The head of a humanoid turns on a yaw drive that stands inside it, output downward, and one piece has to tie the drive's case to the head's frame. Taking the case's lower face as datum, the drive has a body 44 mm across above it, a 28 mm pilot 3 mm long below it, four M3 threads on a 36 mm circle, a 3 mm dowel on that circle standing out 4.5 mm, and an output face 9 mm below, on which the neck's top stays still while the head turns 35° each way. The frame's floor, 4 mm thick, lies on the same level round the drive, with three M3 screws coming down on a 52 mm circle; peak torque is 11 N m, and 40 are made a year.

The drive and the frame both sit on the datum face, so a flat disc under them joins the two. It is 60 mm across, which leaves 2.5 mm of metal outside the frame's threads.

Thickness is settled by the 9 mm down to the still neck. The drive's M3 heads hang under the disc and are 3 mm high, so a 5 mm disc leaves 1 mm of running clearance. Five millimetres also covers the dowel, and gives an M3 × 8 screw through the 4 mm floor its 4 mm of thread.

That short thread asks for metal, so I mill the disc from 6061 flat bar, with the 28 mm pilot bore that centres the head. The dowel hole and four 3.4 mm clearance holes share the 36 mm circle. The frame's threads stand at front centre and at 13 mm either side behind, where their heads clear the drive's body by just over 1 mm.

The model, in CadQuery:

```python
"""Head plate. z = 0 is its underside, 5 mm below the drive case's lower face; the head's front is toward -y."""

import cadquery as cq

CLEARANCE = {2: 2.4, 2.5: 2.9, 3: 3.4, 4: 4.5, 5: 5.5, 8: 9, 12: 13.5}
DRIVES = {
    11: dict(pilot=28, case_pcd=36, plate=5),
    14: dict(pilot=35, case_pcd=45, plate=5),
    17: dict(pilot=43, case_pcd=54, plate=8),
}
HEAD_PLATE_D = 60
FRAME_SCREWS = [(0, -26), (13, 22.5), (-13, 22.5)]

drive = DRIVES[11]

plate = (
    cq.Workplane("XY")
    .circle(HEAD_PLATE_D / 2)
    .extrude(drive["plate"])
    .faces(">Z")
    .workplane(origin=(0, 0, 0))
    .hole(drive["pilot"])
    .polarArray(drive["case_pcd"] / 2, 45, 360, 4)
    .hole(CLEARANCE[3])
    .pushPoints([(0, drive["case_pcd"] / 2), *FRAME_SCREWS])
    .hole(3)
)

result = plate
```
